The power socket on a servo cylinder has its outlet's axis 25 mm above the underside of its own flange. The cable plug's axis is wanted 35 mm off the cylinder. This part makes up the difference.

- Cylinder side: a flat band 34.5 mm wide with shallow grooves beyond it; four M3 threads through a wall about 8 mm thick, on a pattern 16 mm along the cylinder by 29 mm across; a 14 mm hole for the leads in the middle.
- Socket side: flange 24 mm along by 36 mm across, 3 mm thick, with the same screw pattern.
- Eight thin leads pass through.
- Along the cylinder there is room for 40 mm.
- The load is the pull of a cable and plug on a moving robot.
- 200 pieces a year.

The height is given, 35 - 25 = 10 mm, and both neighbours are flat. So this is a 10 mm plate, laser-cut from 6061-T6, drilled and anodised.

It needs no threads of its own. Four 3.4 mm holes on the 16 x 29 pattern let the socket's screws pass through into the cylinder. An M3 x 20 crosses 3 mm of flange and 10 mm of plate, and has 7 mm left for the threads.

Across the cylinder it is 36 mm, the same as the flange, so it overlaps the grooves by less than 1 mm a side and seats on the flat band. Along the cylinder it is 30 mm, which gives the socket a longer foot against a pull on the plug.

The lead hole is 14 mm, in line with the one below, so there is no step to chafe the wires. The corners have a 3 mm radius.

CAD program (CadQuery, mm):

```python
"""Socket riser."""

import cadquery as cq

SOCKET_SCREWS = (16, 29)
RISER = (30, 36, 10)

result = (
    cq.Workplane("XY")
    .box(*RISER, centered=(True, True, False))
    .edges("|Z")
    .fillet(3)
    .faces(">Z")
    .workplane(origin=(0, 0, RISER[2]))
    # socket leads
    .hole(14)
    # socket screws
    .rarray(*SOCKET_SCREWS, 2, 2)
    .hole(3.4)
)
```
